- Carries the thumb or finger of a toy robot's hand below its wrist. Datum: the wrist screw's axis, at the lower face of a 9 mm spacer.
- Wrist: an M4 screw clamps the part against that spacer.
- In one hand a channel bracket, 9 mm wide and 16 mm over its two flanges, is clamped under it on the same screw. Its length lies at right angles to the finger's sideways shift, and its flanges hang down 11.5 mm. When the hand is turned, the part must go along with that bracket.
- Finger: an M4 pivot screw at right angles to the wrist axis, 12 to 18 mm below the datum face; it slips at 0.05 N m.
- A builder should be able to shift the finger sideways by some 4 mm.
- 100,000 a year; bright finish.

Two screws at right angles make this an angle, 10 mm wide, folded from 0.8 mm DC01 in a progressive die and nickel plated.

The wrist leg has a slot instead of a hole, running from 6.5 to 11.5 mm from the other leg's outer face. It gives 5 mm of sideways shift. Its near end is also what makes the part follow the hand: the hanging leg's inner face is then 5.7 mm from the wrist axis, only 1.2 mm from the edge of the 9 mm bracket. With the screw at that end, the leg meets that edge within about 12° of turn and is taken along.

Shifted by 4 mm, that leg alone misses this: its inner face is then 9.7 mm from the axis, the bracket's corners reach only 9.2 mm, and only friction is left to carry the part along. So the free end of the wrist leg is turned down too, 4 mm deep and with rounded corners, its inner face 17.2 mm from the hanging leg's outer face. At 4 mm of shift that lip is 6.7 mm from the axis and catches the bracket's other edge within about 21° of turn. The play is greatest at 2.5 mm of shift: leg and lip are then both 8.2 mm from the axis, and the bracket's corners meet them at about 34°.

The finger's hole is 15.5 mm below the spacer's face. A spare hole lies 10 mm above it, on the kit's pitch. The lower end is a full round and the lip's corners have a radius of 1.5 mm, since fingers touch them.

CAD program (CadQuery, mm):

```python
"""Long angle. The origin is the spare hole's axis at the hanging leg's outer face. Y points up along the wrist axis;
the spacer's face is at y = 5.5, and the wrist axis at z = 6.5 to 11.5, as the slot allows."""

import cadquery as cq

pitch = 10
hole_d = 4.2
wide = 10
sheet = 0.8
bend_r = sheet
long_angle_reach = 5.5
angle_slot = (6.5, 11.5)
lip_at, lip_depth, lip_r = 17.2, 4, 1.5  # the lip's inner face from the hanging leg's outer face; its depth from the spacer's face

side = wide / 2
outer_r = bend_r + sheet
top = lip_at + sheet
bend_y = long_angle_reach - outer_r
inner_y = long_angle_reach - sheet
lip_end = long_angle_reach - lip_depth

# A strip with both bends, and a straight end with rounded corners for the lip
part = (
    cq.Workplane("YZ")
    .moveTo(-pitch, 0)
    .lineTo(bend_y, 0)
    .tangentArcPoint((long_angle_reach, outer_r), relative=False)
    .lineTo(long_angle_reach, top - outer_r)
    .tangentArcPoint((bend_y, top), relative=False)
    .lineTo(lip_end, top)
    .lineTo(lip_end, lip_at)
    .lineTo(bend_y, lip_at)
    .tangentArcPoint((inner_y, top - outer_r), relative=False)
    .lineTo(inner_y, outer_r)
    .tangentArcPoint((bend_y, sheet), relative=False)
    .lineTo(-pitch, sheet)
    .close()
    .extrude(side, both=True)
    .edges("|Z")
    .edges(">Z")
    .fillet(lip_r)
)

# The round end at the finger's hole
round_end = (
    cq.Workplane("XY")
    .moveTo(-side, -pitch)
    .threePointArc((0, -pitch - side), (side, -pitch))
    .close()
    .extrude(sheet)
)

holes = cq.Workplane("XY").pushPoints([(0, -pitch), (0, 0)]).circle(hole_d / 2).extrude(sheet)

slot = (
    cq.Workplane("XZ", origin=(0, long_angle_reach, 0))
    .center(0, sum(angle_slot) / 2)
    .slot2D(angle_slot[1] - angle_slot[0] + hole_d, hole_d, 90)
    .extrude(sheet)
)

result = part.union(round_end).cut(holes).cut(slot)
```
